This is the front part of the wet floor in a robotic kitchen's cooking space. Spills and hose water must stay on it and reach the drain. 100 a year.

Positions are x from the centreline and y from the cabinet's front, in mm.

- Frame rail in front ends at y 100. Neighbouring floors join at x ±1,050 and y 946, watertight. From x −874 to 4, a dishwasher is sealed to the edge at y 946 instead.
- Support beams run underneath. Arm and slide bolts (M8) pass through into them at x −600 and −450, y 575 and 725, and at x 450 and 1,025, y 548 and 752.
- Three cookers of about 12 kg stand at x −876, −556 and −236, y 454. Each has a silicone gasket that seals its foot to the floor, four M5 screws on 150 × 135 and a motor lead falling through its middle.
- Camera stand: two M5 at x −178 and −122, y 842.
- Drain bore 36 at (200, 520).
- Seven 50 mm cable passages: (750, 850), (−525, 885), (300, 150), (−70, 880), and (−864, −544, −224; 330).
- Water may stand 20 mm deep.

The floor has to be watertight, weldable to its neighbours and resistant to detergent, so I use 2 mm 304 sheet, laser-cut and folded. It measures 2,100 × 845 mm, which leaves 1 mm to the front rail.

Only the front edge turns up, as a 25 mm kerb that holds the 20 mm of water. The other three edges stay flat for seam welds to the next floors and for the dishwasher's seal.

The sheet lies level, with no fall to the drain, so a film of about 3 mm stays on it. Staff must push that to the drain with a squeegee after each wash. So the last of the water doesn't reach the drain by itself, as the brief wants, and this sheet alone can't cure that: it lies on level beams, between level floors. A fall of 1 in 100 would put the seam at x −1,050 12.5 mm above the drain, and would need other beams, wedges under arm, slide and cookers, and neighbouring floors to match. The lead engineer must choose between that and the squeegee.

Arm and slide clamp through 9 mm holes on to the beams, so the sheet doesn't carry their moments. The cookers and the camera stand do screw to the sheet. It is too thin to tap for M5, so those holes are 6.4 mm for clinch nuts.

All these screws stand in the 20 mm of water, and the sheet itself can't seal them. Without a seal, water would drip on to the equipment below. So at assembly a bead of food-grade silicone goes round the bases of arm, slide and camera stand, and round every screw head, and cures for a day before the floor gets wet. Whoever takes one of these off later must lay a new bead.

A 96 mm opening under each cooker lets the motor lead through. The cable passages are plain 50 mm holes, ready for welded collars that stand above the water. All holes come from one laser program, which keeps the bolt patterns true to each other.

The CAD program below cuts the screw holes with the rest, eight of 9 mm and fourteen of 6.4 mm, at the places given above. Without them, arm, slide, cookers and camera stand couldn't be fixed.

CAD program (FreeCAD, mm):

```python
"""Front deck."""

import math
import FreeCAD as App
import Part
from FreeCAD import Vector

BAY = 1050  # from the middle to the seam between two bays
FASCIA_DEPTH = 50
TUBE = 50
INNER_FRONT = FASCIA_DEPTH + TUBE
DECK = 880
DECK_T = 2
KERB = 25
CABLE_HOLE = 50
ARM_X = 525
COOKER_X, COOKER_PITCH, MOUTH_Y, MOUTH_Z, TILT = -556, 320, 220, 1163, 40
COOKER_T = 3
FOOT_GASKET = 1.6
WASHER_Y = 1260
WASHER_DEPTH = 620
WASHER_GAP = 4
DOME_X = -150
DOME_Y = 880
BEAM_SCREW_HOLE, CLINCH_HOLE = 9, 6.4  # for an M8 screw into a beam, and for an M5 clinch nut


def rod(d, z0, z1, at=((0, 0),)):
    return [Part.makeCylinder(d / 2, z1 - z0, Vector(x, y, z0)) for x, y in at]


COOKERS = [COOKER_X + k * COOKER_PITCH for k in (-1, 0, 1)]
COLUMN_Y = MOUTH_Y + (MOUTH_Z - DECK - FOOT_GASKET - COOKER_T) * math.tan(math.radians(TILT))
DECK_SPLIT = WASHER_Y - WASHER_DEPTH / 2 - WASHER_GAP
TRACK_WAY = (750, 850)
WINDOW_WAY, LEFT_ARM_WAY, DOME_WAY = (300, 150), (-ARM_X, 885), (DOME_X + 80, DOME_Y)
DECK_DRAIN = (200, 520)
DRAIN_D = 40
DRAIN_WALL = 2
COIL_WAYS = [(x + 12, 330) for x in COOKERS]
# All screws stand in the water: silicone goes round their heads at assembly
ARM_SCREWS = [(x, y) for x in (-600, -450) for y in (575, 725)]
SLIDE_SCREWS = [(x, y) for x in (450, 1025) for y in (548, 752)]
COOKER_SCREWS = [(at + x, COLUMN_Y + y) for at in COOKERS for x in (-75, 75) for y in (-67.5, 67.5)]
CAMERA_SCREWS = [(-178, 842), (-122, 842)]
DECK_WAYS = [TRACK_WAY, LEFT_ARM_WAY, WINDOW_WAY, DOME_WAY, *COIL_WAYS]


def deck_sheet(x0, x1, y0, y1):
    """The five decks are seam-welded into one basin, with a kerb turned up along the front edge."""
    t = r = DECK_T
    bend = r + t
    c = math.sqrt(0.5)

    def p(y, z):
        return Vector(x0, y, z)

    def arc(radius, start, end):
        middle = p(y0 + bend - radius * c, bend - radius * c)
        return Part.Arc(start, middle, end).toShape()

    section = Part.Wire([
        Part.makePolygon([p(y0 + bend, 0), p(y1, 0), p(y1, t), p(y0 + bend, t)]),
        arc(r, p(y0 + bend, t), p(y0 + t, bend)),
        Part.makePolygon([p(y0 + t, bend), p(y0 + t, KERB), p(y0, KERB), p(y0, bend)]),
        arc(bend, p(y0, bend), p(y0 + bend, 0)),
    ])
    return Part.Face(section).extrude(Vector(x1 - x0, 0, 0))


sheet = deck_sheet(-BAY, BAY, INNER_FRONT + 1, DECK_SPLIT)
holes = [
    *rod(DRAIN_D - 2 * DRAIN_WALL, 0, DECK_T, [DECK_DRAIN]),
    *rod(96, 0, DECK_T, [(x, COLUMN_Y) for x in COOKERS]),
    *rod(CABLE_HOLE, 0, DECK_T, DECK_WAYS),
    *rod(BEAM_SCREW_HOLE, 0, DECK_T, ARM_SCREWS + SLIDE_SCREWS),
    *rod(CLINCH_HOLE, 0, DECK_T, COOKER_SCREWS + CAMERA_SCREWS),
]

result = sheet.cut(holes)
Part.show(result)
```
